One axle a year is needed to carry a robot's upper arm in its shoulder housing. Measured from the arm's middle, the arm grips it in two printed bosses with 12.9 mm bores, each from 30 to 41 mm out. A belt wheel with the same bore follows on each side, out to 66 mm. The axle turns with the arm through 120° in two ball bearings, 10 × 22 × 6 mm, whose inner faces lie 69 mm out, and it must also keep the arm from sliding sideways between them. Each bearing carries up to 250 N, mostly belt pull. Two M4 screws in the arm, 36 mm out on each side and pointing the same way, must lock the axle against turning and sliding. It is pushed in from one side before the wheels go on, and its ends must stay within 80 mm of the middle. The air is dry.

The load is bending between boss and bearing: 250 N × 31 mm = 7.8 N m. In a 12.7 mm bar that is 7800 / 201 = 39 MPa, a little more at the flats and far below what C45 bears. The bar fits the 12.9 mm bores as bought, so only the ends are turned.

Each end is stepped down to 9.99 mm, which slides into the 10 mm bearing. The steps lie 69 mm from the middle and rest against the inner rings, so the axle itself holds the arm sideways. The journals run to 79 mm, past the bearings and still inside the housing, with 0.5 mm chamfers to find the bores.

Two flats, 10 mm long and centred on the locking screws, are milled 5.6 mm from the axis. The screws' tips bear on them, so they lock the axle and leave no burr that would jam it in the bosses.

The model, in CadQuery:

```python
"""Shoulder axle."""

import cadquery as cq

LEAD_IN = 0.5
B6900 = (10, 22, 6)
AXLE_SHOULDER = 69
AXLE_END = 79
AXLE_D = 12.7
AXLE_FLAT = 5.6
ROOT_LOCK_X = 36
AXLE_JOURNAL, AXLE_EDGE, AXLE_FLATS = B6900[0] - 0.01, 0.3, [(s * ROOT_LOCK_X - 5, s * ROOT_LOCK_X + 5) for s in (-1, 1)]

bar, journal = AXLE_D / 2, AXLE_JOURNAL / 2
half = [(bar, AXLE_SHOULDER - AXLE_EDGE), (bar - AXLE_EDGE, AXLE_SHOULDER), (journal, AXLE_SHOULDER), (journal, AXLE_END - LEAD_IN), (journal - LEAD_IN, AXLE_END), (0, AXLE_END)]
axle = (
    cq.Workplane("XZ")
    .polyline(half + [(r, -z) for r, z in half[::-1]])
    .close()
    .revolve(360, (0, 0), (0, 1))
)
for start, end in AXLE_FLATS:
    axle = axle.cut(
        cq.Workplane("XY", origin=(AXLE_FLAT, 0, start))
        .box(AXLE_D - AXLE_FLAT, 2 * AXLE_D, end - start, centered=(False, True, False))
    )

result = axle
```
